A rented cleaning robot carries its 13.5 kg battery on a flat steel deck. A pair of these keeps it there, on the road too.

Requirements (heights from the deck's top):
- The battery is 276 long, 175 wide, and its top edges are rounded by 4. It stands on a mat of solid rubber, 266 x 165 x 5, which puts its top at 197; it is drawn at 196, with the mat squeezed 1 mm.
- A tray stops it lengthwise. Nothing yet stops it across its width or upward.
- Each part crosses the battery's width, 70 mm from its middle. On one side it passes between two terminal boots with 56 mm between them.
- Across the width, there is free deck for 35 mm beyond the battery on each side.
- Shock in a van: 2 g in any direction.
- The battery must lift out upward after these are taken off.
- 600 a year. Dry, but dusty.

Holding a box down and sideways at once suits a hat shape: over the top, down both sides, and out to two feet. I cut it by laser from 2 mm S235, 30 wide, bend it and powder-coat it. At 30 wide it leaves at least 12 mm to each terminal boot.

Inside it measures 176 x 199. That gives the battery 0.5 mm on each side. The inner bend radius is 4 mm, like the battery's edges.

At 196 high, it would have to squeeze the mat by 1 mm. Even in soft rubber, at 2 MPa, that takes 266 x 165 x 2 / 5 = 17,600 N. The feet, with their screws 16 mm from the legs, yield at 235 x 20 / 16 = 294 N each, so they would bend and the mat would not give. So the inside is 199 high, 2 mm above the battery, with a 3 mm strip of soft sponge rubber, 168 x 20, stuck under the coated top. To squeeze that to 2 mm takes about 0.03 MPa, or 168 x 20 x 0.03 = 101 N: 50 N a foot.

At 2 g upward the battery pushes with 265 N, or 132 N a strap. Spread over the top, that bends it with 132 x 178 / 8 = 2,940 N mm; over 20 mm³ this is 147 MPa, under the steel's 235. The sponge's push doesn't add to this, as the mat lets go when the battery rises. Sideways the battery slides against a leg close to its foot; that case is to be tested.

Each foot has one 4.5 mm hole, 105 mm from the middle, for an M4 screw from above. Four screws free the battery.

CAD program (OpenSCAD, mm):

```openscad
// Battery strap.

$fn = 96;

BODY_FOOT = 210;
BATTERY = [276, 175, 190];
BATTERY_Z = 216;
TRAY_T = 2;
STRAP_REACH = 105;
SPONGE_T = 3;  // a soft strip stuck under the top, not drawn; the mat holds the battery 1 higher than BATTERY_Z, which squeezes the strip to 2
SIDES = [-1, 1];
CLEAR_M4 = 4.5;  // ISO 273 clearance hole

half = BATTERY[1] / 2 + 0.5;  // half its inside
high = BATTERY_Z + BATTERY[2] + SPONGE_T - BODY_FOOT;  // its height
foot = STRAP_REACH + 9;  // to its foot's end
STRAP_W = 30;
BEND_R = 2 * TRAY_T;  // inner bend radius

// The space under the strap, with some ground below and beyond its feet.
module under() {
    ground = 20;
    offset(r = -(BEND_R + TRAY_T)) offset(delta = BEND_R + TRAY_T) {
        translate([-foot - ground, -ground])
            square([2 * (foot + ground), ground]);
        offset(r = BEND_R)
            translate([-half + BEND_R, -ground / 2])
                square([2 * (half - BEND_R), high + ground / 2 - BEND_R]);
    }
}

// The section of the bent sheet.
module bent() {
    intersection() {
        difference() {
            offset(delta = TRAY_T) under();
            under();
        }
        translate([-foot, 0])
            square([2 * foot, high + 2 * TRAY_T]);
    }
}

// Drills that reach depth to both sides of each place.
module bores(d, depth = 12) {
    for (s = SIDES)
        translate([0, s * STRAP_REACH, 0])
            cylinder(d = d, h = 2 * depth, center = true);
}

difference() {
    rotate([90, 0, 90])
        linear_extrude(height = STRAP_W, center = true)
            bent();
    bores(CLEAR_M4);
}
```
